Each slide's carriage has to tell inductive sensors where it is. Design the target that hangs under it.

With the slide lying flat, the carriage's underside is 20 mm above the sensors' upward-facing ends. Two M4 screws come down through it, 11 apart along the travel, centred on the carriage's middle, and reach 4.4 mm below the underside. The sensors are 28 long and 18 wide, centred under the screw line, and are rated for 5 mm on steel. At each end of the stroke the target's leading edge must be over the middle of a limit sensor, which is then 10 mm from the carriage's middle.

It carries nothing but itself. There is grease and fine metal dust about. Four to a machine, 160 a year.

The sensors are rated on steel, and aluminium would shorten their range, so this is S235. The switching edges must lie 10 mm either side of the middle, which makes it 20 long.

Hanging 18 down leaves a 2 mm gap to the sensor: well inside the rated 5, yet enough for dust and a little misalignment.

Flat bar of 20 × 8 already has the right section. It is sawn to 18 and tapped in one end, with nothing to mill. Eight millimetres leaves 2 of metal beside each M4 thread. The threads are 7 deep, so the screws' 4.4 mm never bottoms. At 21 g, the piece asks little of two screws.

CAD program (FreeCAD, mm):

```python
"""Sensor dog."""

import FreeCAD as App
import Part
from FreeCAD import Vector

PITCH = {2: 0.4, 3: 0.5, 4: 0.7, 5: 0.8, 6: 1, 8: 1.25, 12: 1.5}
DOG = (20, 8, 18)
DOG_SCREWS = 5.5
DOWN = Vector(0, 0, -1)


def both(size, middle=0):
    return middle - size, middle + size


def drilled(shape, d, depth, places):
    return shape.cut([Part.makeCylinder(d / 2, depth, p, DOWN) for p in places])


def tapped(shape, m, depth, places):
    """A blind thread, with its core hole two pitches deeper."""
    shape = drilled(shape, m, depth, places)
    return drilled(shape, round(m - PITCH[m], 1), depth + 2 * PITCH[m], places)


length, width, height = DOG
dog = Part.makeBox(length, width, height, Vector(-length / 2, -width / 2, -height))
dog = tapped(dog, 4, 7, [Vector(x, 0, 0) for x in both(DOG_SCREWS)])

result = dog
Part.show(result)
```
